Between a gauge's circuit board and its plastic shell, one part must keep out water and work three keys. x from the head's front end, y from the centre line, heights from the board.

- Board: x 2.4 to 63.5, 26 mm wide. The shell's sealing face is 1.0 mm above it. Seven bosses, 3.3 mm across, pass through at (5.5, ±10.5), (35.5, -10.5), (57.5, 10.5), (22.4, ±10.6), (39, 10.6).
- Seal the middle of the board, and separately a port chamber at x 42.8 to 54.6, y 8.3 to 11.9.
- Keys at (15.7, ±10.3), (29, -10.3): undersides at 2.75 mm, travel 0.6 mm, to be returned. Each closes a contact through a carbon pill 2 x 0.5 mm.
- Display glass, 31 x 13 mm, centred at (20.2, 0.1), underside at 3.1 mm: support its -y edge.
- Keep a rubber connector, 31 x 1.5 mm at y 5.8, upright.
- 10,000 a year.

Sealing and springing in one piece suit silicone, compression moulded with the carbon pills laid in the mould.

Only narrow beads do the sealing. They are 0.7 mm wide and 1.25 mm high, so the 1.0 mm gap squeezes them 20%. The web between is 0.85 mm and stays free, which keeps the force on the shell low. One bead runs round the middle of the board and one round the port; at each key a pad is squeezed along its outer 0.7 mm.

The domes stand 3 mm high, so each key presses its dome in by 0.25 mm at rest. The pill hangs 0.85 mm above the board when free, which leaves the 0.6 mm of travel. A groove 0.6 x 0.3 mm under each dome lets its air into the sealed room, so it doesn't push back.

A rib 3.5 mm high is squeezed 0.4 mm under the glass. A fence 1.2 mm thick stands beside the connector.

CAD program (FreeCAD, mm):

```python
"""Keypad gasket. A web with three domes; only the beads round the sealed room, the port and each key are squeezed."""

import FreeCAD as App
import Part
from FreeCAD import Vector

HOUSING_SCREWS = [(5.5, 10.5), (5.5, -10.5), (35.5, -10.5), (57.5, 10.5)]
BOARD_SCREWS = [(22.4, 10.6), (22.4, -10.6), (39, 10.6)]
PORT_X = 48.7
PORT_W = 11
PORT_BACK = 8.3
PORT_SILL = 11.9
PORT_CATCH = 0.4
VIEW_X = 20.2
KEYS = [(15.7, 10.3), (15.7, -10.3), (29, -10.3)]
KEY_STROKE = 0.6
KEY_PRELOAD = 0.25
KEY_WELL = (7.1, 4.2)
PLAY = 0.2
BOARD_T, BOARD_X, BOARD_END, BOARD_W, BOARD_CORNER = 1, 2.4, 63.5, 26, (1.6, 2.6)
CEILING = 6.1
SPIGOT_D = 3.3
GASKET_T, GASKET_WEB, BEAD_W, DOME_H, VENT = 1.25, 0.85, 0.7, 3, (0.6, 0.3)
PILL_D, PILL_T = 2, 0.5
LCD_L = 31
LCD_W = 13
LCD_PLATE = 1
LCD_Y = 0.1
ZEBRA_W = 1.5
ZEBRA_Y = 5.8
ZEBRA_PLAY = 0.1
FENCE_T = 1.2
LCD_SQUEEZE = 0.4
LCD_Z, PILL_Z, FENCE_Y = CEILING - 2 * LCD_PLATE, KEY_STROKE + KEY_PRELOAD, ZEBRA_Y - ZEBRA_W / 2 - ZEBRA_PLAY
GASKET_OPENING = [(4.3, -5.2), (38.6, -5.2), (38.6, -10.9), (61, -10.9), (62.3, -9), (62.3, 6.9), (37, 6.9),
                  (37, FENCE_Y - FENCE_T), (4.3, FENCE_Y - FENCE_T)]
BEAD = [(3.4, -7.4), (37.8, -7.4), (37.8, -12.3), (61.7, -12.3), (63.05, -10.1), (63.05, 7.5), (3.4, 7.5)]
PORT_BEAD = [(42.2, 7.5), (55.2, 7.5), (55.2, 12.4), (42.2, 12.4)]


def rounded(corners, height, r=0):
    """A prism on a polygon of (x, y), with its corners rounded to r."""
    points = [Vector(x, y, 0) for x, y in corners]
    prism = Part.Face(Part.makePolygon(points + points[:1])).extrude(Vector(0, 0, height))
    if not r:
        return prism
    return prism.makeFillet(r, [e for e in prism.Edges if e.BoundBox.ZLength > height / 2])


def span(x0, x1, y0, y1, height, r=0):
    return rounded([(x0, y0), (x1, y0), (x1, y1), (x0, y1)], height, r)


def board(height):
    x, y = BOARD_END, BOARD_W / 2
    return rounded([(BOARD_X, -y), (x - BOARD_CORNER[0], -y), (x, BOARD_CORNER[1] - y), (x, y), (BOARD_X, y)], height, 1)


def port_chamber():
    """The port's contacts stand in here, behind a sill that presses the gasket."""
    return span(PORT_X - PORT_W / 2 - PORT_CATCH, PORT_X + PORT_W / 2 + PORT_CATCH, PORT_BACK, PORT_SILL, GASKET_T, 0.2)


def vent(x, y):
    """The groove by which a key's dome breathes into the sealed room."""
    return span(x - VENT[0] / 2, x + VENT[0] / 2, *sorted((y, y / 2)), VENT[1])


def bead(line):
    """A ridge of width BEAD_W along a closed line."""
    path = min(rounded(line, GASKET_T, 0.8).Faces, key=lambda f: f.CenterOfMass.z).OuterWire
    sides = [path.makeOffset2D(d).Wires[0] for d in (BEAD_W / 2, -BEAD_W / 2)]
    return Part.makeFace(sides, "Part::FaceMakerBullseye").extrude(Vector(0, 0, GASKET_T))


def slot(x, y, length, width):
    """A round-ended pad, length overall, centred on (x, y)."""
    r = width / 2
    a = length / 2 - r
    p0, p1, p2, p3 = Vector(x - a, y - r, 0), Vector(x + a, y - r, 0), Vector(x + a, y + r, 0), Vector(x - a, y + r, 0)
    outline = Part.Wire([
        Part.LineSegment(p0, p1).toShape(),
        Part.Arc(p1, Vector(x + a + r, y, 0), p2).toShape(),
        Part.LineSegment(p2, p3).toShape(),
        Part.Arc(p3, Vector(x - a - r, y, 0), p0).toShape(),
    ])
    return Part.Face(outline).extrude(Vector(0, 0, GASKET_T))


pill = PILL_D / 2
# its post carries the carbon pill
profile = [(0, PILL_Z + PILL_T), (pill, PILL_Z + PILL_T), (pill, 2), (1.25, 2), (1.65, 1.1), (1.65, 0), (2, 0), (2, GASKET_T),
           (1.55, 2.25), (1.4, DOME_H), (0, DOME_H)]
dome = Part.Face(Part.makePolygon([Vector(r, 0, z) for r, z in profile + profile[:1]]))
dome = dome.revolve(Vector(0, 0, 0), Vector(0, 0, 1), 360)

pads = [slot(x, y, *(size + 2 * BEAD_W for size in KEY_WELL)) for x, y in KEYS]
beads = bead(BEAD).multiFuse([bead(PORT_BEAD)] + pads).removeSplitter()
beads = beads.common(board(GASKET_T))

keypad = board(GASKET_WEB).fuse(beads).removeSplitter()
keypad = keypad.cut(rounded(GASKET_OPENING, GASKET_T, 0.5))
keypad = keypad.cut(port_chamber())
keypad = keypad.cut(
    span(VIEW_X - LCD_L / 2 - PLAY, VIEW_X + LCD_L / 2 + PLAY, FENCE_Y, ZEBRA_Y + ZEBRA_W / 2 + PLAY, GASKET_T)
)
for x, y in HOUSING_SCREWS + BOARD_SCREWS:
    keypad = keypad.cut(Part.makeCylinder(SPIGOT_D / 2 + 0.1, GASKET_T, Vector(x, y, 0)))
for x, y in KEYS:
    keypad = keypad.cut(Part.makeCylinder(1.8, GASKET_T, Vector(x, y, 0)))
for x, y in KEYS:
    keypad = keypad.fuse(dome.translated(Vector(x, y, 0)))

# rib that holds up the free edge of the LCD
rib = Part.makeBox(LCD_L - 3, 1, LCD_Z - BOARD_T + LCD_SQUEEZE,
                   Vector(VIEW_X - (LCD_L - 3) / 2, LCD_Y - LCD_W / 2 + 0.6 - 1 / 2, 0))
# fence that keeps the display connector upright against the housing's wall
fence = Part.makeBox(LCD_L - 1, FENCE_T, LCD_Z - BOARD_T,
                     Vector(VIEW_X - (LCD_L - 1) / 2, FENCE_Y - FENCE_T, 0))
keypad = keypad.fuse(rib).fuse(fence).removeSplitter()
for key in KEYS:
    keypad = keypad.cut(vent(*key))

result = keypad.removeSplitter()
Part.show(result)
```
